Behind the corner bumpers of a shopping robot, the thin shell needs something stiff at each end of the body. Datum: the robot's middle in plan, at the rail's own height.
- The shell's inner face is 395 x 683 mm, corners R63.5. The basket's tray moves up and down inside, within 180 mm of the middle line.
- Welded frame posts: 12 x 20 mm at x ±191, y 0, shared by both ends. At the rear only, two 20 mm square posts at x ±110 offer faces at y -331.
- Three radars stand on top, looking outward: on each side 150 mm from the middle, and at the centre of the end. Each has two screws 50 mm apart.

At the limit of its tyres' grip the robot pushes with 560 N. The foremost point of a bumper is 157 mm from the middle line, and 14 mm below the rail's middle. Two a robot, 100 a year.

One U-shaped tube can follow the shell from side post to side post, and the same piece serves front and rear. I bend it from 6063-T4, which bends and welds well, and have it aged to T6 before welding: the bend stretches the outer skin by 5 / 58 = 9%, about all that T6 bears.

The section is 10 x 20 x 1.5, with the 10 across, because only 17.5 mm lie between tray and shell. That is also the easy way to bend it, on a centreline radius of 58. The outer face runs 0.5 inside the shell.

A push on the bumper's foremost point passes 35 mm beside the side leg: 560 N × 35 mm = 20 N m. With a section modulus of 236 mm³ that gives 84 MPa, if this leg bears it alone. The push also passes 14 mm below the rail's middle: 560 N × 14 mm = 8 N m, which on 380 mm³ adds 21 MPa. The thrust on 81 mm² adds 7. The tube stands these 112 MPa, since 6063-T6 yields at 160.

A weld leaves it only about 65 MPa, but the far leg helps. As a plain beam between the legs, 384 mm apart, the U's end would bend with 560 N × 35 × 349 / 384 = 18 N m. In a frame with fixed feet and legs of 326 mm, at most 0.24 of that reaches a weld: 4.3 N m, or 18 MPa. With the 21 and the 7 that makes 46 MPa. The welded ends are softer, so they still need a push test.

Both ends are closed by welding, so a 3 mm vent in the inner wall lets hot air out. Six 2.3 mm pilot holes in the top wall take the radars' screws.

The model, in CadQuery:

```python
"""Bumper rail. One at each end: it backs the shell behind the bumpers, and takes a knock into the frame."""

import cadquery as cq

WIDTH, LENGTH, CORNER = 400, 688, 66
SHELL = 2.5
SEAM_Y = 0
SHELL_PLAY = 0.5
SIDE_POST = (12, 20)
GUARD = (10, 20)
GUARD_WALL = 1.5
RADAR_EARS = (50, 3)
RADAR_PILOT = 2.3
RADAR_Y = 150
SIDES = (-1, 1)
INSIDE_X, INSIDE_Y = WIDTH / 2 - SHELL - SHELL_PLAY, LENGTH / 2 - SHELL - SHELL_PLAY
CORNER_X = WIDTH / 2 - CORNER


def inner_u(thick, end):
    """Half width, rear, end and radius of the middle line of a U that lies just inside the shell."""
    return INSIDE_X - thick / 2, INSIDE_Y - thick / 2, end, INSIDE_X - CORNER_X - thick / 2


GUARD_PATH = inner_u(GUARD[0], SEAM_Y - SIDE_POST[1] / 2)
RADAR_HOLES = [s * RADAR_EARS[0] / 2 for s in SIDES]
RADAR_SCREWS = [(s * GUARD_PATH[0], -RADAR_Y + h) for s in SIDES for h in RADAR_HOLES]
RADAR_SCREWS += [(h, -GUARD_PATH[1]) for h in RADAR_HOLES]


def bent_bar(u, size, wall):
    x, y, end, r = u
    path = (
        cq.Workplane("XY")
        .moveTo(-x, end)
        .lineTo(-x, -y + r)
        .tangentArcPoint((-x + r, -y), relative=False)
        .lineTo(x - r, -y)
        .tangentArcPoint((x, -y + r), relative=False)
        .lineTo(x, end)
        .wire()
    )
    return (
        cq.Workplane("XZ", origin=(-x, end, 0))
        .rect(*size)
        .rect(size[0] - 2 * wall, size[1] - 2 * wall)
        .sweep(path)
    )


# vent for welding
vent = (
    cq.Workplane("XZ")
    .workplane(offset=INSIDE_Y - GUARD[0] - 1)
    .circle(3 / 2)
    .extrude(GUARD[0] / 2 + 1)
)
radar_pilots = cq.Workplane("XY").pushPoints(RADAR_SCREWS).circle(RADAR_PILOT / 2).extrude(GUARD[1])

guard = bent_bar(GUARD_PATH, GUARD, GUARD_WALL).cut(vent).cut(radar_pilots)

result = guard
```
